This panel closes a control box at the front of a woodworking machine and carries the operator's controls. All positions count from its centre. The cabinet opening is 192 × 242 mm high, with M5 threads behind the wall at ±102, ±126 mm. A plastic box, 190 × 240 mm, hangs on the panel's back by screws of 4.2 mm at ±88, ±113 mm.

The controls are a start and stop switch with a 34 × 58 mm front, a 50 mm square selector and an emergency stop with a 36 mm head, all with 22 mm necks, and four lamps with 8 mm necks and 14 mm rims. A gloved hand must reach the emergency stop without touching another control, so keep 20 mm free round it. An earth stud will be welded on. We need 300 a year.

The earth stud calls for steel, so I take 2 mm S235, lasered and coated. At 226 × 274 mm it covers the cabinet's edge by 17 mm at the sides and 16 mm above and below, enough for the 5.5 mm holes. The box's screws pass through 4.5 mm holes inside that ring.

The start switch goes top left at (-50, 53) and the selector top right at (52, 51). The emergency stop sits near the middle, at (8, -8), where the hand falls first. Its head is about 21 mm from the selector's nearest corner and further from everything else.

The four lamps stand in a row below, 25 mm apart, so they read as one scale. Necks get half a millimetre of clearance: 22.5 and 8.5 mm holes.

The part in CadQuery (millimetres):

```python
"""Control panel."""

import cadquery as cq

PANEL_T = 2
START_AT, SELECTOR_AT, STOP_AT = (-50, 53), (52, 51), (8, -8)
LAMPS = [(-28 + 25 * k, -62) for k in range(4)]
PANEL_SCREWS = [(i * 102, j * 126) for i in (-1, 1) for j in (-1, 1)]
BOX_SCREWS = [(i * 88, j * 113) for i in (-1, 1) for j in (-1, 1)]

result = (
    cq.Workplane("XY")
    .rect(226, 274)
    .extrude(PANEL_T)
    .edges("|Z")
    .fillet(8)
    .faces(">Z")
    .workplane(origin=(0, 0, 0))
    .pushPoints(PANEL_SCREWS)
    .hole(5.5)
    .pushPoints(BOX_SCREWS)
    .hole(4.5)
    .pushPoints([START_AT, SELECTOR_AT, STOP_AT])
    .hole(22.5)
    .pushPoints(LAMPS)
    .hole(8.5)
)
```
